- Place: on the inner side of an exoskeleton's thigh, between the wearer's leg and the metal just below the hip joint.
- Coordinates start at the hip joint's axis: x to the rear, y up.
- Metal to be padded: a hinge fork from x = −17 to 19 and y = −42 to −94, then an arm that slants down and back to x = 40.
- It is sewn to the lining of a thigh cuff. The cuff's side is flat from x = 15 to 50, its lower edge is at y = −226, and its upper edge is near y = −110. The lining's face stands 14 mm inward of the fork's.
- Above it is the hip pad, which stays with the hip's housing as the leg swings. With the leg 20° back, its full stop, that pad's edge is an arc of 39 mm radius about x = 36.4, y = −34.5.
- Load: the thigh leans on it with about 100 N and slides a little at each step.
- Sweat and disinfectant; over clothing.
- Yearly need: 200, left and right.

The cuff already pads the thigh, but it stops below the hinge fork. This piece carries the padding upward as a tongue. It has to bend with the cuff and be sewn to it, so it is padded spacer fabric, 5 mm thick, cut flat.

The lower part, from y = −200 up to the cuff's edge, lies on the flat side of the cuff and gives a long seam. Its lower corners stand at x = 17 and 50, within that flat. Higher up the rear edge drifts to x = 54, just onto the cuff's bend, which soft fabric follows. Above the cuff the outline slants forward as the metal does and ends in a round tip of 14 mm radius, which reaches y = −58 over the fork. A round tip has no corner to curl up under a sliding thigh.

The tongue doesn't cover the whole fork: the top 16 mm stay bare, and the rear edge down to y = −82. It can't grow there, since with the leg fully back it clears the hip pad by less than 1 mm. The thigh can press the tongue down to the fork and then touch the bare metal beside it. So the fork's inner face needs padding of its own, which is asked of the designers of the fork and of the hip crank: self-adhesive closed-cell rubber, 2 mm thick, from y = −42 to −84. It takes three strips, 8, 15 and 8 mm wide: one on each cheek of the fork, and between them one on the end of the hip crank, which fills the fork from x = −7 to 9. That end tilts in the fork when the leg swings sideways, and would tear off a single patch stuck across all three. The hip's side plate passes at least 4 mm above these faces, so the strips clear it. On the right leg the strip on the rear cheek covers the hinge pin's set screw, so it is stuck on after that screw and peeled off to reach it. The tongue's tip overlaps the strips by 26 mm. They stay on the metal, so the model below holds only the tongue.

The right leg's pad is the left one turned over, so one blank serves both legs, provided that both faces of the fabric are alike.

The part in FreeCAD (millimetres):

```python
"""Thigh pad."""

import math
import FreeCAD as App
import Part
from FreeCAD import Vector

PADDING_T = 5
CUFF_X = (15, 50)
Z = Vector(0, 0, 1)


class Hub(tuple):
    """A circle (x, y, r) that the outline wraps round."""


def outline(*points):
    """A face through corners (x, y, radius), counter-clockwise; its edge wraps round each Hub like a belt."""
    hubs = [(Vector(p[0], p[1], 0), p[2] if isinstance(p, Hub) else 0) for p in points]
    runs, turns = [], []
    for (a, ra), (b, rb) in zip(hubs, hubs[1:] + hubs[:1]):
        lean = math.degrees(math.asin((ra - rb) / (b - a).Length))
        way = App.Rotation(Z, lean).multVec(b - a).normalize()
        runs.append((a + way.cross(Z) * ra, b + way.cross(Z) * rb, way))
    for k, p in enumerate(points):
        (_, come, way), (leave, _, onward) = runs[k - 1], runs[k]
        angle = math.atan2(way.cross(onward).z, way.dot(onward))
        if not isinstance(p, Hub):
            back = p[2] * math.tan(abs(angle) / 2)
            come, leave = come - way * back, leave + onward * back
        middle = (come + leave) * 0.5 + (leave - come).cross(Z) * (math.tan(angle / 4) / 2)
        turns.append((come, middle, leave))
    edges = []
    for (come, middle, leave), (following, _, _) in zip(turns, turns[1:] + turns[:1]):
        edges.append(Part.Arc(come, middle, leave).toShape())
        edges.append(Part.LineSegment(leave, following).toShape())
    return Part.Face(Part.Wire(edges))


def thigh_pad_flat():
    return outline(
        (CUFF_X[0] + 2, -200, 5),
        (CUFF_X[1], -200, 5),
        (CUFF_X[1] + 4, -150, 8),
        Hub((-2, -72, 14)),
        (-4, -118, 8),
        (CUFF_X[0] + 2, -140, 20),
    )


flat = thigh_pad_flat()
t = PADDING_T

result = flat.extrude(Vector(0, 0, t))
Part.show(result)
```
